- A permanent pivot pin for the mechanism of a busway switch. The same pin serves four places: two for the contact frame, one for a latch, one for a spring guide on a crank.
- Fixed side, everywhere: 3 mm of steel in total, with a hole of 6.1 to 6.4 mm. Both faces can be reached at assembly.
- Moving side, everywhere: a 3 mm steel plate with an 8.3 mm hole, and a 1.6 mm washer between it and the fixed side. The plate must swing freely and stay on.
- Load: up to 600 N across the pin, 3.4 mm from the fixed face. Swings are short, up to 90°, but sudden.
- Greased once, then left in dusty air at up to 40 °C.
- 8,000 a year.

Four joints with the same stack can share one pin, and 8,000 a year of a small stepped round part suits cold heading from wire, which wastes no bar.

The shoulder is 8 mm across and 5.2 long. Plate and washer take 4.6 of that, so 0.6 mm of play remains however hard the rivet is set. A 13 x 2 mm head keeps the plate on.

Below the shoulder a 6 mm spigot passes through the 3 mm of fixed steel and is peened into a head 9 mm across and 1.5 thick. That head takes 3.4 mm of spigot, so the blank is headed with a plain spigot 6.4 mm long. The 1 mm step between spigot and shoulder seats on the fixed face and takes the peening force, so the joint can't be squeezed tight. At the spigot's root, 600 N x 3.4 mm on 21 mm³ gives 96 MPa.

C10C is soft enough to head and then peen without cracking. It is zinc plated before setting.

CAD program (CadQuery, mm):

```python
"""Shoulder rivet, drawn as set. The blank has a plain spigot, 6.4 long, in place of the peened head."""

import cadquery as cq

PLATE = 3
SHOULDER_D, SHOULDER_L, SPIGOT_D = 8, 5.2, 6
RIVET_HEAD, PEENED_H = (13, 2), 1.5

head_d, head_h = RIVET_HEAD

result = (
    cq.Workplane("XY")
    .circle(SHOULDER_D / 2)
    .extrude(SHOULDER_L)
    .faces(">Z")
    .workplane()
    .circle(head_d / 2)
    .extrude(head_h)
    .faces("<Z")
    .workplane()
    .circle(SPIGOT_D / 2)
    .extrude(PLATE)
    .faces("<Z")
    .workplane()
    .circle(1.5 * SPIGOT_D / 2)
    .extrude(PEENED_H)
)
```
